The front landing leg of our one-seat multicopter is also its spring. It spans from skid to skid under the hull, and a 1 m/s landing at 244 kg must stay under 3 g.

Datum: midway between the skids, at their axes' height. The leg's plane leans 19° forward.
- Skids: 35 mm round, axes at ±688. Plates hold each foot with two M6 bolts, square to leg and skid, 55 and 130 up from its axis.
- Hull: two M8 bolts square to the plane, at ±359.5 across and 552 up it. They may slide 6 mm outward.
- Footholds: level 16 mm bars pointing aft, at ±610 across and 304 up the plane, each loaded with 1.1 kN.
- Room amidships: the floor's underside is 587 above the datum. A cross tube's rear face is 217 ahead.

Count on 1.6 kN up at each foot. It stays outdoors. 100 a year.

A spring needs high yield stress and no soft spots, so this is one bent tube of 7075-T6 without a weld. The foot is 328.5 mm outboard of the hull bolt and 180 mm aft, a lever of 375 mm, which gives 600 N m. A 35 x 3 tube has 2,225 mm³, so it sees about 270 MPa. 6061 would be at its yield.

I estimate 14 mm of sink under the standing craft, which makes a 1 m/s landing 2.7 g while the rotors still carry the craft's weight. If they stop before touchdown it is 3.9 g, over the limit, so they must keep lifting until the gear has taken up the landing. A drop test must confirm it.

The bends have a radius of 510 mm. The outer fibre stretches 17.5 / 510 = 3.4%, which the hardened tube can take when rolled cold. The crown is 598 mm up the plane and tucks under the floor with 4 to 5 mm free.

The hull bolts and foothold bars cross the tube at or near its neutral axis, where holes weaken it least. The feet are notched to sit on the skids. Anodising protects it.

CAD program (build123d, mm):

```python
"""Front arch, drawn flat with its origin at the brief's datum: x across, y up the leg's leaning plane, z square to that plane and facing aft."""

import math
from build123d import *

HALF = 375
TUBE = 25
M6_CLOSE, M8_CLOSE = 6.2, 8.2  # for bolts in shear
TRACK = 688
SKID_D = 35
ARCH_D, ARCH_WALL, ARCH_H, ARCH_R, ARCH_ANGLE, ARCH_TRIM = 35, 3, 598, 510, 78, 8  # the arches are the gear's springs, and have no weld
FRONT_ARCH = (338, 19)
SKID_BOLTS = (-25, 85)
LEG_BOLTS = (55, 130)
PEG_TURN = 65
BOSS_BORE = 16.2
FORK_SLIDE = 6
UP, FORE, RIGHT, SIDES = Vector(0, 0, 1), Vector(0, 1, 0), Vector(1, 0, 0), (1, -1)


def sin(degrees):
    return math.sin(math.radians(degrees))


def cos(degrees):
    return math.cos(math.radians(degrees))


def tan(degrees):
    return math.tan(math.radians(degrees))


def plane(point, normal):
    """The plane through a point; its x axis lies level."""
    normal = Vector(normal).normalized()
    return Plane(Vector(point), x_dir=RIGHT if abs(normal.X) < 1e-9 else UP.cross(normal), z_dir=normal)


def on(point, normal):
    return Location(plane(point, normal))


def port(thing):
    """A point, direction or plane mirrored to the left side."""
    return plane(port(thing.origin), port(thing.z_dir)) if isinstance(thing, Plane) else Vector(-thing.X, thing.Y, thing.Z)


def spot(place, *point):
    """Where a point of a placed piece lies."""
    return (place * Location(point)).position


ARCH_FLAT = TRACK - ARCH_H / tan(ARCH_ANGLE) - ARCH_R * tan(ARCH_ANGLE / 2)  # half of the straight crown
LEG = Vector(-cos(ARCH_ANGLE), sin(ARCH_ANGLE), 0)  # up the right leg, in the arch's plane
ARCH_FOOT, ARCH_CORNER = (Vector(TRACK, 0, 0) + LEG * up for up in (ARCH_TRIM, ARCH_H / sin(ARCH_ANGLE)))
ARCH_LINE = [ARCH_FOOT, ARCH_CORNER, port(ARCH_CORNER), port(ARCH_FOOT)]
POST_X = HALF - TUBE / 2
POST_TURN = math.degrees(math.asin((POST_X - FORK_SLIDE / 2 - ARCH_FLAT) / ARCH_R))  # unloaded, the arch's bolts lie at the inner ends of their slots


def arch_place(arch):
    return Pos(0, arch[0], SKID_D / 2) * Rot(90 - arch[1], 0, 0)


def arch_point(arch, turn):
    """On the centre line of the right half, where it has turned so far from the crown."""
    return spot(arch_place(arch), ARCH_FLAT + ARCH_R * sin(turn), ARCH_H - ARCH_R + ARCH_R * cos(turn), 0)


def arch_way(arch, way):
    return spot(arch_place(arch), *way) - arch_place(arch).position


def skid_way(arch):
    """The skid's direction, as the arch sees it."""
    return Vector(0, sin(arch[1]), -cos(arch[1]))


def foot_place(arch, s):
    """Where a leg meets a skid: x along the skid, the leg in the plane z = 0."""
    leg = arch_way(arch, (s * LEG.X, LEG.Y, 0))
    return Location(Plane((s * TRACK, arch[0], SKID_D / 2), x_dir=FORE, z_dir=FORE.cross(leg)))


def up_leg(arch, length, ahead=0):
    """A point so far up a leg, as its foot sees it."""
    angle = arch_way(arch, LEG).get_angle(FORE)
    return length * cos(angle) + ahead * sin(angle), length * sin(angle) - ahead * cos(angle)


def foot_holes(arch):
    return [(x, 0) for x in SKID_BOLTS] + [up_leg(arch, length) for length in LEG_BOLTS]


def foot_bolts(arch, s):
    """On the tubes' axes, facing outboard: two in the skid, then two in the leg."""
    return [foot_place(arch, s) * Pos(x, y, 0) * Rot(0, 90 - 90 * s, 0) for x, y in foot_holes(arch)]


def fork_bolt(arch, s):
    """On the arch's axis, facing aft: there its hole doesn't weaken the tube in bending."""
    root = arch_point(arch, POST_TURN)
    return on((s * root.X, root.Y, root.Z), arch_way(arch, UP))


def arch_holes(arch):
    holes = [(bolt, M6_CLOSE) for s in SIDES for bolt in foot_bolts(arch, s)[2:]] + [(fork_bolt(arch, s), M8_CLOSE) for s in SIDES]
    holes += [(peg_place(s) * Pos(ARCH_AT_PEG), BOSS_BORE) for s in SIDES if arch == FRONT_ARCH]
    return [(arch_place(arch).inverse() * place, diameter) for place, diameter in holes]


PEG_TANGENT = arch_way(FRONT_ARCH, (cos(PEG_TURN), -sin(PEG_TURN), 0))
PEG_MITRE = PEG_TANGENT.get_angle(FORE) - 90
ARCH_AT_PEG = Vector(0, 0, -ARCH_D / 2 / cos(PEG_MITRE))


def peg_place(s):
    root, tangent = (v if s > 0 else port(v) for v in (arch_point(FRONT_ARCH, PEG_TURN), PEG_TANGENT))
    return Location(Plane(root + FORE * ARCH_AT_PEG.Z, x_dir=Vector(tangent.X, 0, tangent.Z), z_dir=-FORE))


arch = FRONT_ARCH

foot = Vector(TRACK, 0, 0)
with BuildPart() as tube:
    with BuildLine() as line:
        FilletPolyline(*ARCH_LINE, radius=ARCH_R)
    with BuildSketch(Plane(ARCH_FOOT, z_dir=LEG)):
        Circle(ARCH_D / 2)
        Circle(ARCH_D / 2 - ARCH_WALL, mode=Mode.SUBTRACT)
    sweep(path=line.line)
    with Locations(on(foot, skid_way(arch)), on(port(foot), skid_way(arch))):  # notched to sit on the skids
        Cylinder(SKID_D / 2, 3 * ARCH_D, mode=Mode.SUBTRACT)
    for place, diameter in arch_holes(arch):
        with Locations(place):
            Cylinder(diameter / 2, 2 * ARCH_D, mode=Mode.SUBTRACT)

result = tube.part
```
